Design one housing that serves both the wheel axles and the shoulder shafts of a service robot. Measure everything from its mounting face.

- It holds two sealed 6002 bearings, 32 mm outside and 9 mm wide, with a 14 mm spacer between them. The first bearing starts 14 mm out. A DIN 472 circlip for 32 mm closes the stack.
- A 20 mm shaft collar turns inside the first 14 mm. It reaches 2 mm into the mounting plate at the wheel, and right through it at the shoulder.
- The plates are 4 or 5 mm thick. They have a central hole of 30.05 mm at the shoulder, where it sets a gear's centre distance, and 30.3 mm at the wheel. Four M4 screws come through each plate on a 42 mm circle; at the wheel they are countersunk.
- At the wheel, screw heads leave a free circle of 53 mm, and the wheel hub starts 56 mm out.
- At the shoulder, a stop pin swings round the housing. It reaches 7.5 mm out and also leaves a free circle of 53 mm.

The worst load is a pull on an arm: 36 N m of bending and 100 N along the shaft. We need 40 a year.

Both bearings must share one axis, so I bore their 32 mm seat in a single chucking. The part is turned from 6061-T6 bar, 50 mm across and 50 mm long from the mounting face. That fits between the screw heads, clears the stop pin by 1.5 mm and stops 6 mm short of the wheel hub.

A 30 mm spigot, 3 mm long, centres it at the shoulder. At the wheel the spigot has 0.15 mm of play all round, and the countersunk screws centre the housing. The throat is 24 mm, which clears the 20 mm collar by 2 mm all round and leaves a shoulder for the first bearing. The circlip groove starts at 14 + 9 + 14 + 9 = 46 mm and is 33.7 mm across.

The four M4 threads are 11 mm deep, so they end before the bearing seat begins at 14 mm. On the 42 mm circle they form a square of 29.7 mm. The 36 N m then pulls each of two screws with 36 / 0.0297 / 2 = 606 N, which is light for M4. The wall round the bearings is 9 mm.

The part in build123d (millimetres):

```python
"""Bearing housing."""

import math
from build123d import *

HOUSING_D, HOUSING_L, SPIGOT_D, SPIGOT_L, THROAT_D = 50, 50, 30, 3, 24
HOUSING_PCD, HOUSING_THREAD = 42, 11
BEARING_D = 32
BEARING_W = 9
BEARING_Z = 14
SPACER_L = 14
CLIP_Z = BEARING_Z + 2 * BEARING_W + SPACER_L
BORE_GROOVE = 33.7
BORE_GROOVE_W = 1.3
LEAD_IN = 0.5
LOW, HIGH = (Align.CENTER, Align.CENTER, Align.MIN), (Align.CENTER, Align.CENTER, Align.MAX)


def sin(angle):
    return math.sin(math.radians(angle))


def cos(angle):
    return math.cos(math.radians(angle))


def polar(r, azimuth, z=0):
    return Vector(r * cos(azimuth), r * sin(azimuth), z)


def ring_of(pcd, count, start=0):
    return [tuple(polar(pcd / 2, start + k * 360 / count))[:2] for k in range(count)]


def spots(frame, points, z=0, flip=False):
    """Frames at points of a face; flipped, they look the other way."""
    return [frame * Pos(x, y, z) * Rot(180 * flip, 0, 0) for x, y in points]


def drill(frames, d, depth):
    """Holes that go down from each frame, or from each point of the XY plane."""
    with Locations(*frames):
        with Locations((0, 0, 1)):
            Cylinder(d / 2, depth + 1, align=HIGH, mode=Mode.SUBTRACT)


def turned(profile, mode=Mode.ADD):
    """Revolves a profile of (radius, z) about z."""
    revolve(Face(Wire.make_polygon([(r, 0, z) for r, z in profile])), Axis.Z, mode=mode)


outer, seat, c = HOUSING_D / 2, BEARING_D / 2, LEAD_IN
with BuildPart() as housing:
    turned([(THROAT_D / 2, -SPIGOT_L), (SPIGOT_D / 2 - c, -SPIGOT_L), (SPIGOT_D / 2, c - SPIGOT_L), (SPIGOT_D / 2, 0), (outer - c, 0), (outer, c),
            (outer, HOUSING_L - c), (outer - c, HOUSING_L), (seat + c, HOUSING_L), (seat, HOUSING_L - c), (seat, BEARING_Z), (THROAT_D / 2, BEARING_Z)])
    with Locations((0, 0, CLIP_Z)):
        Cylinder(BORE_GROOVE / 2, BORE_GROOVE_W, align=LOW, mode=Mode.SUBTRACT)
    drill(spots(Pos(), ring_of(HOUSING_PCD, 4, 45), 0, True), 4, HOUSING_THREAD)

result = housing.part
```
